Above a small quadcopter's flight board, this mount holds a camera, a video board with its antenna, and their cover: 4.4 g, or 4.3 N in a 100 g landing. From the craft's middle at grommet-top height, nose toward -y, it locates in two 2.4 mm grommet bores at x = ±18.4 mm, free 0.6 mm deep, where two 1.2 mm screws through the cover hold it down, and on 3.4 mm washers, 0.3 mm thick under 2.3 mm screw heads, at y = ±18.4 mm; solder tails near x = ±11.4, y = ±3.5 mm reach z = 0.5 mm. The lens face is centred at y = -17.3, z = 16.5 mm, tilted up 25 degrees, with an 8.4 mm holder on a 9.6 mm base and a 13 x 12 x 0.8 mm board 10.8 mm behind, which carries two components on its back, 2.9 mm wide, 1.6 mm high and 0.9 mm deep, centred 2 mm to each side and 2.5 mm above its middle; the warm 16 x 14 x 0.8 mm video board centres on y = 2.8 mm, the 4.2 x 3.2 mm antenna sleeve on y = 15, z = 3.4 mm, and the cover's 2.32 mm side holes sit at z = 0.8 mm; 30,000 yearly.

Everything here should snap in, so I use injection-moulded PA6, stiff enough to hold a camera on thin prongs.

A 0.8 mm tray sits 1 mm up, which clears the solder tails by 0.5 mm. Its ears step down outside them to the grommets. There a 2.4 mm tube serves as spigot below and as a tight collar for the cover above. Two shoes stand on the front and rear washers.

The camera's holder rests in a saddle and its board leans on two cheeks. Two prongs snap over the board's top edge with 0.25 mm of room. The cheeks end 7.1 mm up the board, which clears the components on its back by 0.26 mm. If they ended 0.4 mm higher, their rear top corners would run 0.14 mm into those components.

The video board lies on ledges 2.3 mm above the tray, with air on both faces. That height makes its hooks 3.3 mm long. At 0.68 mm thick and 0.4 mm of bend they strain 3.7 %, near PA6's limit, so snapping needs a test. Another pair of hooks clips the antenna. These are only 2.67 mm long and 0.71 mm thick, and with the video board's 0.45 mm barbs they would strain 6.7 %: too much for PA6. So their barbs are 0.25 mm, which brings them to 3.7 % and into the same test. Such short barbs let the round sleeve lift about 0.3 mm before they stop it. The tray is open under each barb, so the mould needs no slides.

CAD program (build123d, mm):

```python
"""Camera mount. z = 0 is the grommets' top, under the ears.

POST_TOP, LENS_Z, VIDEO_Z and the heights in AERIAL_ROWS (x, y, z, width, height) count from the craft's lowest point, 20.7 mm further down.
"""

import functools
import math
from build123d import *

UP = (Align.CENTER, Align.CENTER, Align.MIN)
DOWN = (Align.CENTER, Align.CENTER, Align.MAX)
ARM = 23
DRAFT = 1
SHUT_OFF = 3  # the least angle at which a mould's steel shuts on steel
POST_R = 18.4  # whoop board pattern: 26 mm square, turned 45 degrees
POST_D = 2.4
POST_TOP = 20.7
LENS_Y, LENS_Z, CAMERA_TILT = -17.3, 37.2, 25
HOLDER_D = 8.4
HOLDER_BASE = 9.6
SENSOR_H = 12
SENSOR_DEPTH = 10.8
MOUNT_T, TRAY_Z, TRAY_WINDOW = 0.8, 1, (9, 8)
TRAY_PLAN = [(1.9, -POST_R), (2.2, -15.5), (3.9, -14.1), (6, -12.2), (6, -4.4), (9.1, -4.4), (9.1, 5), (4, 10.8), (3.1, 12), (3.1, 17), (1.9, POST_R)]  # left half
EAR_ROOT, EAR_END, EAR_STEP = 8.8, 2.5, (13, 15)  # the ears step down outside the motor sockets' tails
SPIGOT_L, COLLAR_H, SCREW_HOLE = 0.6, 0.6, 1.3  # a tube through each ear enters the grommet below and the canopy above
SHOE_D, SHOE_BORE = 3.8, 2.45  # two shoes stand on the washers of the front and rear screws
CHEEK_X, CHEEK_T, CHEEK_SEAT, SADDLE_Y, SADDLE_TOP = 3.2, 0.9, 7.1, -13.5, 12  # the cheeks end below the components on the camera board's back
PRONG_T, PRONG_ROOT, PRONG_TIP, PRONG_BARB, CAMERA_PLAY = 1, 1.9, 1.3, 0.6, 0.05
PRONG_ROOM = 0.25  # between the camera board's top edge and the barbs, so that they always snap over it
HOOK_ROOM = 0.2  # the same between the video board and its barbs
LEDGE_H, LEDGE_L, HOOK_W, HOOK_T, BARB, CLIP_Y = 2.3, 0.8, 2.4, 0.65, 0.45, 15  # the ledges' height gives the hooks their length to bend in
CLIP_BARB = 0.25  # the antenna's hooks are shorter, and can bend less
BOARD_T = 0.8
SCREW_WASHER = 0.3
VIDEO_W = 16
VIDEO_L = 14
VIDEO_Y = 2.8
VIDEO_PLAY = 0.05
AERIAL_ROWS = [(0, 12.4, 24.3, 4, 3.2), (0, 16, 24.1, 4.2, 3.2), (0.2, 21, 24.05, 4.4, 3.1), (0.6, 24, 23.75, 4.6, 3.3), (1.5, 25.6, 23.6, 4.2, 3.3), (2.7, 27, 23.5, 3.2, 2.8)]
MOUNT_Z = POST_TOP
TRAY_TOP = TRAY_Z + MOUNT_T
VIDEO_Z = MOUNT_Z + TRAY_TOP + LEDGE_H
PRONG_X = (HOLDER_BASE + PRONG_T) / 2 + CAMERA_PLAY
CAMERA_AT = Location((0, LENS_Y, LENS_Z), (90 - CAMERA_TILT, 0, 0))
POSTS = [(0, -POST_R), (0, POST_R), (POST_R, 0), (-POST_R, 0)]


def slope(degrees):
    return math.tan(math.radians(degrees))


def mount_levels(rise):
    """The line from ear to ear across the tray, that far above the mount's underside."""
    half = [(EAR_STEP[0], TRAY_Z + rise), (EAR_STEP[1], rise), (POST_R + EAR_END + 20, rise)]
    return [(-x, z) for x, z in reversed(half)] + half


def on_camera(up, depth):
    """A place on the camera, as y and z of the mount."""
    point = (CAMERA_AT * Pos(0, up, -depth)).position
    return point.Y, point.Z - MOUNT_Z


def fin(outline, x, root, degrees=DRAFT * 0.6):
    """A plate across x with that side outline; it is so thick on the tray, and thins upward."""
    high = max(z for _, z in outline) + 0.1
    with BuildPart() as plate:
        with BuildSketch(Plane.YZ.offset(x)):
            Polygon(*outline, align=None)
        extrude(amount=root, both=True)
        with BuildSketch(Plane.XZ):
            Polygon(*[(x + side * (root / 2 - (z - TRAY_TOP) * slope(degrees)), z) for side, z in ((-1, -1), (1, -1), (1, high), (-1, high))], align=None)
        extrude(amount=ARM, both=True, mode=Mode.INTERSECT)
    return plate.part


def prong_back():
    """The side of a prong that holds the camera's board: its foot, the board's front face, and the barb over the board's top edge."""
    front, top = SENSOR_DEPTH - CAMERA_PLAY, SENSOR_H / 2 + PRONG_ROOM
    return [on_camera(-SENSOR_H / 2, front), on_camera(top, front), on_camera(top, SENSOR_DEPTH + PRONG_BARB)]


def hooks():
    """Each left hook's inner face, its y, and the height of its barb: one for the video board, one for the antenna's sleeve."""
    _, _, z, width, height = AERIAL_ROWS[1]
    return [(VIDEO_W / 2 + VIDEO_PLAY, VIDEO_Y, VIDEO_Z + BOARD_T + HOOK_ROOM - MOUNT_Z), (width / 2, CLIP_Y, z + height / 3 - MOUNT_Z)]


@functools.cache
def under_barbs():
    """The room under each barb and prong is open through the tray, so that the mould needs no slide."""
    with BuildPart() as rooms:
        for x, y, z in hooks():
            with BuildSketch(Plane.XY.offset(z)):
                with Locations((x, y)):
                    Rectangle(1, HOOK_W + 0.2, align=(Align.MAX, Align.CENTER))
            extrude(amount=-z, taper=-SHUT_OFF)
        foot, neck, tip = prong_back()
        beyond = on_camera(SENSOR_H / 2 + PRONG_ROOM, SENSOR_DEPTH + PRONG_BARB + 0.1)
        outline = [(foot[0] - foot[1] * slope(SHUT_OFF), 0), (beyond[0] + beyond[1] * slope(SHUT_OFF), 0), beyond, neck, foot]
        add(fin(outline, PRONG_X, PRONG_T + 2 * (neck[1] - TRAY_TOP) * slope(SHUT_OFF), SHUT_OFF))
        mirror(about=Plane.YZ)
    return rooms.part


back, bottom, top = SENSOR_DEPTH + BOARD_T, -SENSOR_H / 2, SENSOR_H / 2 + CAMERA_PLAY
ledge, board_top = TRAY_TOP + LEDGE_H, TRAY_TOP + LEDGE_H + BOARD_T
board_front, board_rear = (VIDEO_Y + side * (VIDEO_L / 2 + VIDEO_PLAY) for side in (-1, 1))
with BuildPart() as mount:
    # Tray with two legs and two ears
    with BuildSketch():
        Polygon((0, -POST_R), *TRAY_PLAN, (0, POST_R), align=None)
        with BuildLine():
            Polyline((POST_R, EAR_END), (VIDEO_W / 2, EAR_ROOT / 2), (VIDEO_W / 2, -EAR_ROOT / 2), (POST_R, -EAR_END))
            ThreePointArc((POST_R, -EAR_END), (POST_R + EAR_END, 0), (POST_R, EAR_END))
        make_face()
        mirror(about=Plane.YZ)
        with Locations((0, VIDEO_Y)):
            RectangleRounded(*TRAY_WINDOW, 1, mode=Mode.SUBTRACT)
    extrude(amount=TRAY_TOP)
    with BuildSketch(Plane.XZ):
        Polygon(*mount_levels(0), *reversed(mount_levels(MOUNT_T)), align=None)
    extrude(amount=ARM, both=True, mode=Mode.INTERSECT)
    with BuildPart(mode=Mode.PRIVATE) as side:
        # A rib on the ear
        with BuildSketch(Plane.XZ):
            root = VIDEO_W / 2 + 0.2
            Polygon((root, TRAY_Z + 0.4), (EAR_STEP[0], TRAY_Z + 0.4), (EAR_STEP[1], 0.4), (EAR_STEP[1], TRAY_TOP), (root, TRAY_TOP + 1.2), align=None)
        extrude(amount=0.3, both=True)
        # Cheek: the camera's board leans on its slope and stands on its toe; the video board's front edge lies on its heel
        crest, toe = on_camera(bottom + CHEEK_SEAT, back), on_camera(bottom, back - 4.5)
        add(fin([(toe[0], TRAY_TOP), (board_front + LEDGE_L, TRAY_TOP), (board_front + LEDGE_L, ledge), (board_front, ledge), (board_front, board_top),
                 (crest[0] + 0.8, crest[1]), crest, on_camera(bottom, back), toe], CHEEK_X, CHEEK_T))
        # Ledge and stop for the video board's rear edge
        add(fin([(board_rear - LEDGE_L, TRAY_TOP), (board_rear + HOOK_T, TRAY_TOP), (board_rear + HOOK_T, board_top), (board_rear + 0.2, board_top), (board_rear, board_top - 0.3),
                 (board_rear, ledge), (board_rear - LEDGE_L, ledge)], CHEEK_X, CHEEK_T))
        # Prong: it stands beside the lens holder, in front of the board, and snaps over its top edge
        foot, neck, tip = prong_back()
        knee = on_camera(bottom, SENSOR_DEPTH - PRONG_ROOT)
        add(fin([(knee[0] - 0.1, TRAY_TOP), (foot[0] - 0.1, TRAY_TOP), foot, neck, tip, on_camera(top + 0.4, SENSOR_DEPTH + PRONG_BARB), on_camera(top + 1.5, SENSOR_DEPTH - 0.5),
                 on_camera(top + 1.5, SENSOR_DEPTH - PRONG_TIP), knee], PRONG_X, PRONG_T))
        with BuildSketch(Plane.XY.offset(TRAY_TOP)):  # its foot is tied to the cheek
            with Locations(((CHEEK_X + PRONG_X) / 2, (knee[0] + foot[0]) / 2 - 0.2)):
                Rectangle(PRONG_X - CHEEK_X, CHEEK_T)
        extrude(amount=foot[1] - TRAY_TOP - 0.4, taper=DRAFT * 0.6)
        # Hooks with a lead-in
        for (x, y, z), barb in zip(hooks(), (BARB, CLIP_BARB)):
            with BuildSketch(Plane.XZ.offset(-y)):
                Polygon((x - barb, TRAY_TOP), (x + HOOK_T + 0.2, TRAY_TOP), (x + HOOK_T, z + 1.1), (x + 0.15, z + 1.1), (x - barb, z + 0.3), align=None)
            extrude(amount=HOOK_W / 2, both=True)
    add(side.part)
    add(mirror(side.part, about=Plane.YZ, mode=Mode.PRIVATE))
    # Saddle under the lens holder
    with BuildPart(mode=Mode.PRIVATE) as saddle:
        with BuildSketch(Plane.XY.offset(TRAY_TOP)):
            with Locations((0, SADDLE_Y)):
                Rectangle(2 * CHEEK_X + CHEEK_T + 0.2, CHEEK_T)
        extrude(amount=SADDLE_TOP - TRAY_TOP, taper=DRAFT * 0.6)
        with Locations(Pos(0, 0, -MOUNT_Z) * CAMERA_AT):
            Cylinder(HOLDER_D / 2 + CAMERA_PLAY / 2, SENSOR_DEPTH, align=DOWN, mode=Mode.SUBTRACT)
    add(saddle.part)
    add(under_barbs(), mode=Mode.SUBTRACT)
    # Shoes over the heads of the front and rear screws
    with Locations(*[(x, y, TRAY_TOP) for x, y in POSTS[:2]]):
        Cylinder(SHOE_D / 2, TRAY_TOP - SCREW_WASHER, align=DOWN)
        Hole(SHOE_BORE / 2, TRAY_TOP)
    # Spigot and collar through each ear, with lead-ins
    with BuildPart(mode=Mode.PRIVATE) as boss:
        with Locations((0, 0, -SPIGOT_L)):
            Cylinder(POST_D / 2, SPIGOT_L + MOUNT_T + COLLAR_H, align=UP)
        chamfer(boss.edges().filter_by(GeomType.CIRCLE), 0.15)
    with Locations(*POSTS[2:]):
        add(boss.part)
    with Locations(*[(x, y, MOUNT_T + COLLAR_H) for x, y in POSTS[2:]]):
        CounterSinkHole(SCREW_HOLE / 2, SCREW_HOLE / 2 + 0.15, SPIGOT_L + MOUNT_T + COLLAR_H)

result = mount.part
```
